Our spraying drone weighs 66 kg full and stands on two of these, left and right; 300 a year.

Datum: the floor below the aircraft's centre, x to the side, y along the aircraft. The frame offers two upright clamping sockets for each side, 25 mm bore and 56 mm long, at x = 148, y = ±256. Their upper ends are 664 mm above the floor and their lower ends 608 mm.

On the ground we want the rubber-shod feet 600 mm apart along the aircraft and at least 800 mm apart across it. The rubber collars, 42 mm across and 40 long, slide on from an end. The folded side arms hang 450 mm out from the centre; keep inside them. The front and rear arms fold down just as far out, each in line with the centre and a socket, with motors 105 mm across; pass beside them.

Each leg carries 162 N at rest. The feet may slide, so count on no help from the ground. Landings reach about four times that load, on stubble, in mud and pesticide.

A foot stands about 270 mm to the side of its socket, and with sliding feet the leg carries 162 × 0.27 = 44 N m as a cantilever.

One 25 x 2 mm tube makes both legs, both feet and the link between them, so there is no joint to work loose. Its section of 770 mm³ sees 57 MPa at rest. 6061-T6 yields at about 240 MPa, or 4.2 times that: enough for the stated landing, with hardly any reserve.

Every bend has a 50 mm radius. In the T6 state that is tight for this alloy, so the tube is bent soft and then aged.

The legs leave the sockets straight, and the first bend starts 26 mm below them. They splay out to 828 mm between the two skids' centre lines, and pass the folded front and rear arms with at least 40 mm to spare. Each foot has a straight run for its collar at y = ±300. Between the feet the tube rises 92 mm. Powder coating keeps off mud and spray. The top 56 mm of each leg is masked and stays bare: a coat of 0.06 to 0.1 mm would bring it to 25.1 or 25.2 mm, too thick for the socket's 25 mm bore.

The part in build123d (millimetres):

```python
"""Skid. One tube, bent soft and aged to T6: both legs, both feet and the arch between them. z = 0 lies 690 mm above the floor."""

import math
from build123d import *

ARM_PLANE = 690
PLATE_T, BAY_H = 2, 48
BAY = BAY_H / 2
DECK = BAY + PLATE_T
COS30 = math.cos(math.radians(30))
LEG_D, LEG_WALL, LEG_BEND_R, LEG_R = 25, 2, 50, 296
LEG_AT = (LEG_R / 2, LEG_R * COS30)  # in line with the front and rear arms
COLLAR_R = 21
KNEE_Z, TRACK_HALF, FOOT_Y, ARCH_Y, ARCH_H = -122, 414, (445, 250), 150, 92
FOOT_Z = COLLAR_R - ARM_PLANE
ARCH_X = TRACK_HALF - ARCH_H * (TRACK_HALF - LEG_AT[0]) / (KNEE_Z - FOOT_Z)
SKID_HALF = [(LEG_AT[0], LEG_AT[1], -DECK), (LEG_AT[0], LEG_AT[1], KNEE_Z), (TRACK_HALF, FOOT_Y[0], FOOT_Z), (TRACK_HALF, FOOT_Y[1], FOOT_Z), (ARCH_X, ARCH_Y, FOOT_Z + ARCH_H)]
SKID = SKID_HALF + [(x, -y, z) for x, y, z in reversed(SKID_HALF)]

points = [Vector(p) for p in SKID]
with BuildPart() as skid:
    with BuildLine() as path:
        start = points[0]
        for a, corner, b in zip(points, points[1:], points[2:]):
            before, after = (corner - a).normalized(), (b - corner).normalized()
            tangent = LEG_BEND_R * math.tan(math.radians(before.get_angle(after)) / 2)
            Line(start, corner - before * tangent)
            start = corner + after * tangent
            TangentArc(corner - before * tangent, start, tangent=before)
        Line(start, points[-1])
    with BuildSketch(Plane(points[0])):
        Circle(LEG_D / 2)
        Circle(LEG_D / 2 - LEG_WALL, mode=Mode.SUBTRACT)
    sweep(path=path.wire())

result = skid.part
```
